- A white collar on the deck of a toy rover, which frames the front of its lifting camera head.
- Datum: floor midway between the axles; x forward, y left, z up, in mm.
- Deck: crowned, z 81 at x 0, falling to about z 74 at x 87.
- Hollow deck posts, Ø8.4, end at (68, 0, 79) and (33, ±37.5, 80.8). Tapping screws of 2.6 mm come up through them and stand 6 mm proud.
- The lowered head's edge is level at z 80.1 behind x −5, rises in an arc to z 89.8 at x 32, and is level from there forward. It must swing freely. If its drive lowers it too far, it lands on the collar with about 2 N.
- Room: the deck forward to x 105 and out to y ±60.
- Load: a child's hand leaning on it.
- 50,000 a year.

The upper edge is given by the head: I follow its line at a distance of 0.2 mm, so the head swings freely, looks seated when closed, and is caught if its drive lowers it too far. The lower edge follows the deck with 0.1 mm to spare.

Between them the skin leans inward as it rises, from about x 92 and a half width of 51 at its foot. This lets it leave a mould that opens upward. ABS with a 1.6 mm wall is stiff enough for a leaning hand, since the curved skin soon comes down on the deck all along its foot.

Three bosses, 5.2 mm across, come down onto the deck posts. Their pilots are 2.05 mm wide and 6.8 deep, so the screws do not bottom, and no screw shows from above. The ledge under the head has an oval opening.

CAD program (build123d, mm):

```python
"""Surround."""

import math
from functools import cache
from build123d import *

DRAFT = 0.75
PIN_DRAFT = 0.55
RUN = 0.2
BIG, SMALL = 2.6, 2.2  # tapping screws
PILOT = {BIG: 2.05, SMALL: 1.75}
BOSS = {BIG: 5.2, SMALL: 4.4}
AXLE_Z = 36.5
HULL_HALF = 65
BELLY_Z = 15
SIDE_DRAFT = 1
DECK_LINE = [(-120.2, -5), (-120, 0), (-119.4, 8), (-117.5, 16.5), (-112.5, 23), (-104, 28), (-90, 33.5), (-71, 38.5), (-50, 42), (-25, 44), (0, 44.5),
             (25, 44.2), (50, 43), (70, 41), (87, 37.5), (99, 32.5), (108, 25), (114.5, 15.5), (118, 6), (119, 0), (119.4, -5)]
KEEL_LINE = [(119.3, 7), (119, 0), (118.2, -7), (115.5, -14), (108, -19), (96, -22), (80, -23.4), (50, -24), (0, -24), (-50, -24), (-80, -23.4), (-96, -22),
             (-108, -19), (-116, -13.5), (-119.1, -6.5), (-120, 0), (-120.3, 7)]
HULL_ROWS = [(0, 0, 0), (18, 0.3, 0.1), (33, 1.2, 0.4), (45, 2.8, 1.2), (53.5, 4.9, 3), (59.5, 7.8, 6), (63, 11.3, 9.7), (64.9, 15.5, 14), (65.8, 20, 19)]
KEEL_SHARE = 0.6  # the belly's edge is tighter than the deck's
CHIN_LINE = [(-130, 80.1), (-5, 80.1), (32, 89.8), (130, 89.8)]  # level, an arc, level
SURROUND_ROWS = [(66, 93, 52.5), (73, 91.5, 52), (79, 87.5, 50.8), (84, 81, 49.2), (87.5, 72, 47.3), (89.6, 61, 45), (90.6, 48, 42)]  # z, front x, half width
SURROUND_CENTRE, SURROUND_WALL, SURROUND_START, SURROUND_OPENING = 15, 1.6, -3, (48, 40.5)
SURROUND_SCREWS = [(68, 0, 79), (33, 37.5, 80.8), (33, -37.5, 80.8)]


def lean(height, angle=DRAFT):
    return abs(height) * math.tan(math.radians(angle))


def cone(at, start, end, d_start, d_end, plane=Plane.XY):
    base = Plane(plane.from_local_coords((at[0], at[1], start)), plane.x_dir, plane.z_dir * math.copysign(1, end - start))
    if d_start == d_end:
        return Solid.make_cylinder(d_start / 2, abs(end - start), base)
    return Solid.make_cone(d_start / 2, d_end / 2, abs(end - start), base)


def boss(at, root, tip, d, plane=Plane.XY):
    """A round boss, d across at its tip."""
    return cone(at, root, tip, d + 2 * lean(tip - root), d, plane)


def bore(at, mouth, floor, d, plane=Plane.XY):
    """A cored hole, d across at its mouth."""
    return cone(at, mouth, floor, d, d - 2 * lean(floor - mouth, PIN_DRAFT), plane)


def block(xs, ys, zs):
    return Solid.make_box(*(abs(b - a) for a, b in (xs, ys, zs)), Plane((min(xs), min(ys), min(zs))))


def slab(face, start, end, angle=0):
    """A flat outline raised from start to end, and narrowed by the angle."""
    face = Pos(0, 0, start) * face
    if not angle:
        return Solid.extrude(face, (0, 0, end - start))
    return Solid.extrude_taper(face if face.normal_at().Z * (end - start) > 0 else -face, (0, 0, end - start), angle)


def polygon(points):
    return Face(Wire.make_polygon(points))


def prism(points, plane=Plane.XZ, start=-150, end=150):
    return plane * slab(polygon(points), start, end)


def polar(radius, angle):
    return radius * math.cos(math.radians(angle)), radius * math.sin(math.radians(angle))


def inward(points, depth):
    """An open outline, given clockwise, moved in by depth."""
    ways = [(Vector(b) - Vector(a)).normalized() for a, b in zip(points, points[1:])]
    ways = [(a + b).normalized() for a, b in zip([ways[0], *ways], [*ways, ways[-1]])]
    return [(u + depth * way.Y, v - depth * way.X) for (u, v), way in zip(points, ways)]


def steps(points):
    return [sum(math.dist(a, b) for a, b in zip(points[:k], points[1:k + 1])) for k in range(len(points))]


def arch(points, run):
    return Wire([Edge.make_spline([Vector(p) for p in points], parameters=run), Edge.make_line(points[-1], points[0])])


@cache
def hull_skin(upper, depth=0):
    """Half of the hull as a solid, reaching a little past the parting at the axles."""
    line, share, way = (DECK_LINE, 1, 1) if upper else (KEEL_LINE, KEEL_SHARE, -1)
    length, height = max(x for x, _ in line), max(way * h for _, h in line)
    shoulder = [(0, -depth), *inward([(y, -drop) for y, _, drop in HULL_ROWS], depth)[1:]]
    sections = []
    for k in range(1 - len(HULL_ROWS), len(HULL_ROWS)):
        (y, sunk), (_, short, drop) = shoulder[abs(k)], HULL_ROWS[abs(k)]
        outline = [(x * (1 - short / length), math.copysign(y, k), AXLE_Z + h * (1 - share * drop / height)) for x, h in inward(line, -sunk - drop)]
        sections.append(arch(outline, steps(line)))
    near, far = (-2, 60) if upper else (-5, AXLE_Z - BELLY_Z - depth)
    flanks = [(side * (HULL_HALF - depth - h * math.tan(math.radians(SIDE_DRAFT))), AXLE_Z + way * h) for side, h in ((1, near), (1, far), (-1, far), (-1, near))]
    return (Solid.make_loft(sections) & prism(flanks, Plane.YZ)).solid()


@cache
def surround_skin(depth=0):
    front, side = (inward([(-row[k], row[0]) for row in SURROUND_ROWS], depth) for k in (1, 2))
    sections = []
    for (x, z), (y, _) in zip(front, side):
        ring = [polar(1, angle) for angle in range(-120, 121, 20)]
        line = [(SURROUND_CENTRE - (x + SURROUND_CENTRE) * math.copysign(abs(u) ** 0.92, u), -y * v, z) for u, v in ring]
        sections.append(arch(line, list(range(len(line)))))
    return Solid.make_loft(sections)


def above_chin(rise=0):
    """All that lies over the head's lower edge."""
    rear, foot, crest, front = [(x, z + rise) for x, z in CHIN_LINE]
    rim = Wire.make_polygon([crest, front, (front[0], 150), (rear[0], 150), rear, foot], close=False)
    return Plane.XZ * slab(Face(Wire([*rim.edges(), Edge.make_tangent_arc(crest, (-1, 0), foot)])), -150, 150)


with BuildPart() as surround:
    add(surround_skin() - above_chin(-RUN))
    add(surround_skin(SURROUND_WALL) - above_chin(-RUN - SURROUND_WALL), mode=Mode.SUBTRACT)
    add(hull_skin(True, -0.1), mode=Mode.SUBTRACT)
    add(block((-50, SURROUND_START), (-60, 60), (60, 95)), mode=Mode.SUBTRACT)
    with BuildSketch(Plane.XY.offset(70)):
        Ellipse(*SURROUND_OPENING)
    extrude(amount=25, mode=Mode.SUBTRACT)
    mid_wall = surround_skin(SURROUND_WALL / 2) - above_chin(-RUN - SURROUND_WALL / 2)
    add([boss((x, y), 92, z, BOSS[BIG]) & mid_wall for x, y, z in SURROUND_SCREWS])
    add([bore((x, y), z, z + 6.8, PILOT[BIG]) for x, y, z in SURROUND_SCREWS], mode=Mode.SUBTRACT)

result = surround.part
```
